- Front body shell of a walking toy robot, 100,000 a year. It carries drive, arms and neck.
- Positions in mm: x from the middle, z from the floor, depth forward of the seam with the back shell.
- Back shell: sockets 5.1 across, 1.2 deep, at (±31.5, 156) and (±6, 75.5).
- Screws: 2.3 mm tapping screws, all from behind. Those of the back shell and the drive's lugs reach 5.4 ahead of the seam, those of the circuit board 4.8 into its posts.
- Drive: lugs lying 1 to 2.8 behind the seam at (±14, 121.5); hip hubs 9.2 across at z 88.5, depth 9; a 4 mm shaft in the seam at z 84.
- Arms: axis in the seam at z 144, journals 8 across at x 29.6 to 31.4 and 10 across at x 37.8 to 39.6. Each arm's domed root, 19.6 in radius about x 31.5, fills the shoulder's opening. A lug behind the dome, 28° wide and 10.8 to 16.6 below the axis, must stop a forced arm 16° to each side of its rest, which is 2° back.
- Push rods bend past the chest's sides at z 116 to 127, then run up at x 23.8 to 25.4 to pins 11 ahead of the arms' axis. The arms' rockers are pushed onto these pins from behind. The motor's housing ends at x 23.4 on the toy's right, and keeps that side's rod in its rocker.
- Neck: stub 14 × 12, flange 18.8 × 16.2 × 2 under the top at z 152.
- Circuit board: front face at depth 17.1, holes at (±8, 139.8). Button 10.4 across at z 131, with a flange 12.8 across whose front lies at depth 23.7.
- Glued on: a shoulder cap each side, its upright peg 3 across in the seam at x 43.1; a tinted chest insert each side, its light peg 2.8 across at (±16.2, 136.2).
- Loads: 70 N down at each hand, x 61; 100 N down and 70 N sideways on the head.

Nearly every neighbour lies in or ahead of the seam, so the shell can be an open tray that parts there and takes the works from behind. ABS, injection moulded, suits that shape at this number.

The arm bearings are half-rounds in two walls, so the arms are simply laid in. 70 N at x 61 puts 70 × 30.5 / 8.2 = 260 N on the outer wall; over 10 × 1.8 that is 14 MPa, shared with the back shell.

The general wall is 1.8. It grows to 2.4 in the shoulder armour and falls to 1.6 in the pelvis and to 1.3 under the armpits, where the push rods bend past. The hip openings leave 0.35 round the hubs.

Bosses with 1.2 spigots centre in the back shell's sockets. The two at the drive's lugs run on 1 mm behind the seam, so the same screws clamp the drive. Ribs beside the shoulders back the push rods, so that their pins stay in the rockers. The breastplate and belt are moulded in.

The part in CadQuery (millimetres):

```python
"""Torso front. x runs to the toy's left, y up from the floor (the brief's z), z forward from the seam (the brief's depth).

HIP, SHOULDER and FOLLOWER are (back, up); LUG_Y and BOARD_Y count backward too.
"""

import math
from functools import cache
from itertools import accumulate
import cadquery as cq

HIP = (-9, 88.5)
SHOULDER = (0, 144)
BUTTON_Z = 131
FOLLOWER = (9, -4.5)  # from the hip's axis to the shaft in the seam
ROCKER_LENGTH, ARM_REST, ARM_STOP = 11, 2, 16  # a forced arm is stopped this far to each side of its rest
WALL, ARMOUR_WALL, DRAFT, CORE_DRAFT = 1.8, 2.4, 1, 0.6
LEAD_IN = 0.5
PILOT_D = 1.8
BOSS_D = 5
SPIGOT = 1.2
CHEST = [(105, 17.5, 22.5, 2.8, 16, 2.8), (108.5, 18.2, 22.5, 2.8, 16, 2.8), (114, 23.8, 23, 2.7, 16.5, 2.8), (120, 28.8, 23.8, 2.8, 17, 2.8), (130, 29.6, 25.3, 2.8, 17, 2.8),
         (139, 29.6, 24.8, 2.8, 17, 2.8), (146, 28, 21.5, 2.6, 16, 2.7), (150, 25.5, 17.8, 2.5, 13.6, 2.4), (152, 22, 13.5, 2.4, 11.4, 2.2)]
TORSO_TOP = CHEST[-1][0]
BELT_TOP = [(103, 19.8, 24.3, 2.5, 17.6, 2.8), (106.8, 19.6, 24.2, 2.5, 17.5, 2.8), (107.8, 19, 23.6, 2.5, 17, 2.8)]
BELT = [(99, 21.8, 25.2, 2.3, 18.4, 2.8), (103.6, 20.9, 25, 2.3, 18.2, 2.8), (104.4, 20.3, 24.6, 2.3, 18, 2.8)]
BELT_ROOM = [(100.6, 19.5, 23.2, 2.3, 16.5, 2.8), (103, 18.6, 22.8, 2.4, 16.1, 2.8), (106.3, 17.3, 22, 2.6, 15.4, 2.8)]
PELVIS_HALF, PELVIS_TOP, PELVIS_WALL = 16, 106.5, 1.6
PELVIS = [(PELVIS_HALF, 75.5, 17.5, 15.8), (12, 73.3, 20, 16.6), (7, 71.7, 22.4, 17), (0, 71, 23, 17.2)]  # x, bottom, front, back
BULKHEAD_X, OUTER_WALL, WALL_TIE, BEARING_PLAY = 31.4, (37.8, 39.6), (135.7, 137.3), 0.15  # the two walls that the arm's stub runs in, and the web between them
SHOULDER_CONE = [(15, 127, 15, 148.5, 13.5, 2.2), (19, 124, 19, 152.6, 16, 2.2), (24, 121.5, 24, 157, 17.4, 2.2), (BULKHEAD_X, 120.3, BULKHEAD_X, 159.6, 18, 2.2)]
SHOULDER_RING = [(30, 119.9, 30, 160.8, 18.6, 2.2), (30.8, 119.1, 30.8, 161.6, 19.3, 2.2), (33.6, 118.7, 34, 162.2, 19.6, 2.2), (34.6, 119.8, 35.2, 161, 18.4, 2.2)]
PAULDRON = [(BULKHEAD_X + 0.1, 119.7, BULKHEAD_X + 0.1, 160.8, 18.7, 2.1), (35.4, 119.2, 41, 162.6, 19.3, 2.1), (36.8, 119.6, 47, 160.8, 19, 2.1), (37.8, 120.2, 52, 157, 18, 2.1), (38.8, 121.3, 54.6, 153.4, 16.6, 2.1), (40.2, 123.4, 54.2, 151.4, 14.8, 2.1)]
BALL_X, BALL_R, BALL_TILT, BALL_MOUTH = 31.5, 19.6, 26.6, 11.3  # the domed root of the arm, and the radius of the opening that it fills
CAP_X = 43.1
CAP_PEG_D = 3
BREASTPLATE = [(0, 108.4), (4.5, 109.2), (7, 113), (11, 116.8), (19, 121.5), (28, 129.6), (27, 142), (22, 150), (15, 145), (5.8, 138.3)]  # the left half; its sides run into the shoulders
KEYHOLE = [(7.3, 136), (8.1, 133), (8, 129.6), (7, 127), (5.2, 124.8), (3.6, 120.2), (0, 120.2)]  # the notch round the button
FLANK = [(14.4, 116.6), (20.4, 119.8), (25.6, 123.4), (23.4, 117.4), (17.4, 112.4), (15.2, 113.4)]  # a plate below each side of it
INSERT = [(13.4, 131.6), (20.2, 135), (18.3, 140.8), (12.4, 137.4)]
BREASTPLATE_HIGH, LAMP, LAMP_D, LAMP_END = 1.1, (16.2, 136.2), 3, 20.4
SHIELD = [(0, 84.5), (9.3, 94.5), (10.4, 99), (10.2, 104.8)]
SHIELD_FACE = [(80, 23.4), (95, 25.2), (108, 26.2)]  # height, depth
CROTCH = [(5.6, 75.5), (8.6, 97)]
EMBLEM_Z, EMBLEM = 103, [(0, -5.5), (2.6, -4.2), (4.6, -1), (5, 1.8), (3.2, 4.2), (0, 5)]
BUTTON_D = 10.4
BUTTON_SEAT = 23.7
BUTTON_PLAY = 0.2
NECK_STUB = (7, 6)
TORSO_SCREWS = [(s * x, z) for x, z in ((31.5, 156), (6, 75.5)) for s in (-1, 1)]
LUG_SCREW = (14, 121.5)
LUG_Y = (1, 2.8)
ARMPIT, ARMPIT_WALL = (22, 28.6, 116.4, 127.4, 0, 13), 1.3  # x, height, depth: the chest's wall is thinner where the push rods' bends pass
BOARD_Y = -15.9
BOARD_T = 1.2
BOARD_SCREW = (8, 8.8)
STUB_D = 8
STUB_OUTER_D = 10
STOP_LUG_HALF = 14
ROD_X = 10.25
ROD_T = 1.6
ROD_OUT = 13.5
LEVER_HUB_D = 9.2
ROD_EYE_D = 4.8
SHAFT_D = 4


def rise(length, degrees=DRAFT):
    return length * math.tan(math.radians(degrees))


def polar(length, degrees, start=(0, 0)):
    return start[0] + length * math.cos(math.radians(degrees)), start[1] + length * math.sin(math.radians(degrees))


def bearing(a, b):
    return math.degrees(math.atan2(b[1] - a[1], b[0] - a[0]))


def both_sides(half):
    return [*half, *[(-x, y) for x, y in reversed(half) if x]]


def widened(points, by):
    """A polygon with each side moved outward."""
    way = math.copysign(1, sum(p[0] * q[1] - q[0] * p[1] for p, q in zip(points, [*points[1:], points[0]])))
    corners = []
    for before, corner, after in zip([points[-1], *points], points, [*points[1:], points[0]]):
        m, n = (cq.Vector(*polar(way, bearing(p, q) - 90)) for p, q in ((before, corner), (corner, after)))
        corners.append((cq.Vector(*corner) + (m + n) * (by / (1 + m.dot(n)))).toTuple()[:2])
    return corners


def ring(points, z):
    return cq.Wire.makePolygon([cq.Vector(x, y, z) for x, y in points], close=True)


def prism(points, z0, z1, draft=0):
    """A polygon at z0, drawn to z1; it narrows by the draft."""
    if not draft:
        return cq.Solid.extrudeLinear(cq.Face.makeFromWires(ring(points, z0)), cq.Vector(0, 0, z1 - z0))
    return cq.Solid.makeLoft([ring(points, z0), ring(widened(points, -rise(abs(z1 - z0), draft)), z1)], True)


def block(x0, x1, y0, y1, z0, z1, draft=0):
    return prism([(x0, y0), (x1, y0), (x1, y1), (x0, y1)], z0, z1, draft)


def peg(at, d, z0, z1, draft=0):
    """A round pin of diameter d at z0, drawn to z1; it narrows by the draft."""
    plane, high = cq.Plane(origin=(*at, z0), xDir=(0.6, 0.8, 0), normal=(0, 0, z1 - z0)), abs(z1 - z0)
    pin = cq.Solid.makeCone(d / 2, d / 2 - rise(high, draft), high) if draft else cq.Solid.makeCylinder(d / 2, high)
    return pin.moved(cq.Location(plane))


def joined(solids):
    *others, last = solids
    return last.fuse(*others).clean()


def common(a, b):
    return a.intersect(b).clean().Solids()[0]


def half_round(y, d, x0, x1, draft=DRAFT):
    """Half of a round bar that lies along x on the parting, with drafted ends."""
    plane = cq.Plane(origin=(x0, y, 0), xDir=(0, 0, -1), normal=(1, 0, 0))
    bar = cq.Solid.makeCylinder(d / 2, x1 - x0).moved(cq.Location(plane))
    return common(bar, block(x0 + 0.01, x1 - 0.01, y - d, y + d, 0, d, draft))


def eased(rows, count):
    """Rows at even steps, on curves that pass through the given ones and never overshoot them."""
    steps = [max(math.dist(a[:2], b[:2]), math.dist(a[2:4], b[2:4]), abs(a[4] - b[4])) for a, b in zip(rows, rows[1:])]
    rates = [[(v - u) / h for u, v in zip(a, b)] for a, b, h in zip(rows, rows[1:], steps)]
    slopes = [rates[0], *([2 * p * q / (p + q) if p * q > 0 else 0 for p, q in zip(a, b)] for a, b in zip(rates, rates[1:])), rates[-1]]
    starts, out = [0, *accumulate(steps)], []
    for i in range(count):
        s = starts[-1] * i / (count - 1)
        k = max(j for j in range(len(steps)) if starts[j] <= s)
        t, h = (s - starts[k]) / steps[k], steps[k]
        out.append([(1 + 2 * t) * (1 - t) ** 2 * a + t * (1 - t) ** 2 * h * p + t * t * (3 - 2 * t) * b + t * t * (t - 1) * h * q for a, b, p, q in zip(rows[k], rows[k + 1], slopes[k], slopes[k + 1])])
    return out


def lining(rows, wall, closed):
    """The rows of the room inside a wall; closed says which ends have a wall too."""
    fine, out = [(complex(*r[:2]), complex(*r[2:4]), *r[4:]) for r in eased(rows, 241)], []
    for a, b, _, full in fine:
        along, middle = (b - a) / abs(b - a), (a + b) / 2
        seen = [((p - middle) / along, (q - middle) / along, depth) for p, q, depth, _ in fine]
        reach = lambda p: math.sqrt(wall**2 - p.imag**2)
        low = max(p.real + reach(p) for p, _, _ in seen if abs(p.imag) < wall)
        high = min(q.real - reach(q) for _, q, _ in seen if abs(q.imag) < wall)
        deep = min(depth - reach((p + q) / 2) for p, q, depth in seen if abs((p + q).imag) < 2 * wall)
        if high - low > 3 and deep > 1.5 and all(abs((p + q).imag) > 2 * wall - 0.1 for (p, q, _), shut in zip((seen[0], seen[-1]), closed) if shut):
            out.append((*(v for p in (middle + along * low, middle + along * high) for v in (p.real, p.imag)), deep, full))
    return [*out[:-3:6], out[-1]]


def hull(rows, wall=0, closed=(True, True), count=14):
    """Half of a smooth body, standing on z = 0. Each row is a rung across its outline (x, y, x, y), the depth over that
    rung and the fullness of the arch (2: an ellipse, 5: nearly square). With a wall: the room inside."""
    rows, wires = eased(lining(rows, wall, closed) if wall else rows, count), []
    ahead = cq.Vector(rows[1][0] + rows[1][2] - rows[0][0] - rows[0][2], rows[1][1] + rows[1][3] - rows[0][1] - rows[0][3])
    turn = math.copysign(1, cq.Vector(rows[0][2] - rows[0][0], rows[0][3] - rows[0][1]).cross(ahead).z)
    for i, (ax, ay, bx, by, depth, full) in enumerate(rows):
        a, b = cq.Vector(ax, ay), cq.Vector(bx, by)
        along, pull = (b - a).normalized(), 8 * 2 ** (-1 / full) - 4
        up = cq.Vector(0, 0, depth) + cq.Vector(0, 0, turn).cross(along) * (rise(depth) * (1 - 2 * i / (count - 1)))  # both ends lean in
        lean = along * rise(depth, 2 * DRAFT)
        arch = cq.Edge.makeSpline([a, (a + b) * 0.5 + up, b], tangents=[(up + lean) * pull, (b - a) * (pull / 2), (lean - up) * pull], parameters=[0, 1, 2], scale=False)
        wires.append(cq.Wire.assembleEdges([arch, cq.Edge.makeLine(b, a)]))
    return cq.Solid.makeLoft(wires)


def stacked(rows):
    """Rungs of the front half of a body that is alike left and right."""
    return [(-half, z, half, z, *rest[:2]) for z, half, *rest in rows]


def relief(body, points, high, low=1):
    """A panel that stands proud of a body and follows it."""
    return common(body.moved(cq.Location((0, 0, high))), prism(points, low, 60))


def flipped(shape):
    return shape.mirror("YZ")


def along_x(points, half):
    """A polygon in (z, y), drawn along x to both sides."""
    return cq.Workplane("ZY", origin=(half, 0, 0)).polyline(points).close().extrude(2 * half).val()


def boss(at, d=BOSS_D, start=0):
    return peg(at, d, start, 40, -0.8)


def spigot(at, long=SPIGOT, d=BOSS_D - 0.02):
    shank = long - LEAD_IN
    return peg(at, d, 0, -shank).fuse(peg(at, d, -shank, -long, 45)).clean().Solids()[0]


def pilot(at, end, start=-SPIGOT):
    return peg(at, PILOT_D + 0.04, start, end, CORE_DRAFT)


LINK_PIVOT = (HIP[0] + FOLLOWER[0], HIP[1] + FOLLOWER[1])


@cache
def chest():
    return hull(stacked(CHEST), count=20)


def pelvis_rows():
    return [(s * x, bottom, s * x, PELVIS_TOP, front, 3.6) for s, rows in ((-1, PELVIS), (1, PELVIS[-2::-1])) for x, bottom, front, _ in rows]


def pair(shape):
    return [shape, flipped(shape)]


def ball_profile(radius, start, rim):
    """The section of a dome from where its rim stands on the axis to its crown."""
    angle = math.degrees(math.acos(rim / radius))
    return cq.Workplane().moveTo(radius, 0).threePointArc(polar(radius, angle / 2), polar(radius, angle)).lineTo(start, 0).close()


def torso_form():
    shoulder = joined([hull(SHOULDER_CONE, count=8), hull(SHOULDER_RING, count=10), hull(PAULDRON)])
    form = joined([chest(), hull(pelvis_rows()), hull(stacked(BELT_TOP), count=9), hull(stacked(BELT), count=9)])
    return form.fuse(*pair(shoulder)).clean()


def outer_wall():
    """The wall of the arm's outer bearing, tied to the bulkhead. The ends of its window stop the lug on the arm."""
    (a, b), (low, high) = OUTER_WALL, WALL_TIE
    end, top = STOP_LUG_HALF + ARM_STOP - ARM_REST, low - 0.4
    wall = prism([(BULKHEAD_X - 0.8, low), (a, low), (a, 115), (b, 115), (b, 170), (a, 170), (a, high), (BULKHEAD_X - 0.8, high)], 0, 25, -CORE_DRAFT)
    window = along_x([(-1, top + 0.1), (rise(SHOULDER[1] - top, end), top), polar(36, end - 90, SHOULDER), (-1, 110)], 45)
    return wall.cut(window).clean()


def torso_hollow():
    seat = ball_profile(BALL_R + 0.4, 12, 13.4).revolve(180, (0, 0, 0), (1, 0, 0)).val()
    mouth = half_round(0, 2 * BALL_MOUTH, 14, 18.5)
    ball = cq.Location((BALL_X, SHOULDER[1], 0), (0, 0, 1), -BALL_TILT)
    half, deep = NECK_STUB
    shoulder = (
        joined([hull(SHOULDER_CONE, WALL, (False, True), 8), hull(PAULDRON, ARMOUR_WALL, (False, True))])
        .fuse(seat.moved(ball), mouth.moved(ball)).clean()
        .cut(outer_wall()).clean()
        .fuse(*[half_round(SHOULDER[1], d + BEARING_PLAY, x - 3, x + 1.5) for d, x in ((STUB_D, BULKHEAD_X), (STUB_OUTER_D, OUTER_WALL[1]))]).clean()  # the arm's bearings
        .fuse(half_round(0, CAP_PEG_D + 0.1, 158, 163.5).moved(cq.Location((CAP_X, 0, 0), (0, 0, 1), 90))).clean()
    )
    return (
        joined([hull(stacked(CHEST), WALL, (False, True), 20), hull(pelvis_rows(), PELVIS_WALL), hull(stacked(BELT_ROOM), count=5)])
        .fuse(*pair(shoulder)).clean()
        .fuse(block(-half - 0.15, half + 0.15, TORSO_TOP - 4, TORSO_TOP + 1, 0, deep + 0.15, DRAFT)).clean()  # for the neck
        .fuse(half_round(LINK_PIVOT[1], SHAFT_D + 0.2, -PELVIS_HALF - 1, PELVIS_HALF + 1)).clean()
    )


def emblem(size, z0, z1, end_size):
    """The belt's buckle, scaled to one size at z0 and to another at z1."""
    outlines = [cq.Edge.makeSpline([cq.Vector(k * x, EMBLEM_Z + k * y, z) for x, y in both_sides(EMBLEM)], periodic=True) for k, z in ((size, z0), (end_size, z1))]
    return cq.Solid.makeLoft([cq.Wire.assembleEdges([outline]) for outline in outlines], True)


def torso_front_skin():
    frame = relief(chest(), widened(INSERT, 1.3), BREASTPLATE_HIGH + 0.8, 10).cut(prism(INSERT, 0, 40)).clean().Solids()[0]
    shield = hull([(-22, z, 22, z, depth, 2.4) for z, depth in SHIELD_FACE], count=5)
    return (
        torso_form()
        .fuse(relief(chest(), both_sides(BREASTPLATE + KEYHOLE), BREASTPLATE_HIGH, 6), *pair(relief(chest(), FLANK, 0.5, 3))).clean()
        .fuse(*pair(frame)).clean()  # frames for the inserts
        .fuse(relief(hull(pelvis_rows()), both_sides(CROTCH), 0.6, 8)).clean()
        .fuse(relief(shield, both_sides(SHIELD), 0, 15)).clean()
        .fuse(emblem(1, 22, 27.2, 0.94)).clean()
        .cut(emblem(0.66, 26.8, 28, 0.74)).clean()
        .cut(*pair(peg(LAMP, LAMP_D, LAMP_END - 1, 30, -DRAFT))).clean()  # light for the inserts
        .fuse(*map(spigot, TORSO_SCREWS), *pair(peg(LUG_SCREW, BOSS_D - 0.02, 0, -LUG_Y[0]))).clean()
    )


def hub_way():
    """The way of the hip levers' hubs through the sides of the pelvis."""
    (y, z), r = HIP, LEVER_HUB_D / 2 + 0.35
    return (
        cq.Workplane("YZ", origin=(-PELVIS_HALF - 2, 0, 0))
        .moveTo(z - r - 0.2, 0)
        .lineTo(z + r + 0.2, 0)
        .lineTo(z + r, -y)
        .threePointArc((z, r - y), (z - r, -y))
        .close()
        .extrude(2 * (PELVIS_HALF + 2))
        .intersect(cq.Workplane(obj=block(-PELVIS_HALF - 1.2, PELVIS_HALF + 1.2, z - 10, z + 10, 0, 20, DRAFT)))
        .val()
    )


def torso_front_room():
    post, board, rod = (BOARD_SCREW[0], BUTTON_Z + BOARD_SCREW[1]), BOARD_T - BOARD_Y, ROD_X + ROD_OUT
    armpit = common(hull(stacked(CHEST), ARMPIT_WALL, (False, True), 20), block(*ARMPIT, DRAFT))
    return (
        torso_hollow()
        .fuse(peg((0, BUTTON_Z), BUTTON_D + 3.4, 20, BUTTON_SEAT + BUTTON_PLAY, DRAFT), peg((0, BUTTON_Z), BUTTON_D + 0.6, 20, 28)).clean()
        .fuse(peg((0, EMBLEM_Z - 0.4), 6.2, 18, 24.6, DRAFT)).clean()
        .fuse(hub_way()).clean()
        .fuse(*pair(armpit)).clean()
        .cut(block(rod - 1.5, rod - 0.4, 133, 140, 7.5, 26, -CORE_DRAFT)).clean()  # keeps the left push rod in its rocker, as the motor's housing does the right one
        .cut(*pair(block(rod + 0.1, rod + ROD_T, SHOULDER[1] - 4, SHOULDER[1] + 3.4, ROCKER_LENGTH + ROD_EYE_D / 2 + 0.4, 26, -CORE_DRAFT))).clean()  # back the rods, so that their pins snap into the rockers and stay there
        .cut(*map(boss, TORSO_SCREWS), *pair(boss(LUG_SCREW)), *pair(boss(post, start=board))).clean()
        .fuse(*[pilot(at, 9.5) for at in TORSO_SCREWS], *pair(pilot(LUG_SCREW, 19, -LUG_Y[0])), *pair(pilot(post, 23, board - 0.5))).clean()
    )


result = cq.Workplane(obj=torso_front_skin()).cut(cq.Workplane(obj=torso_front_room()))
```
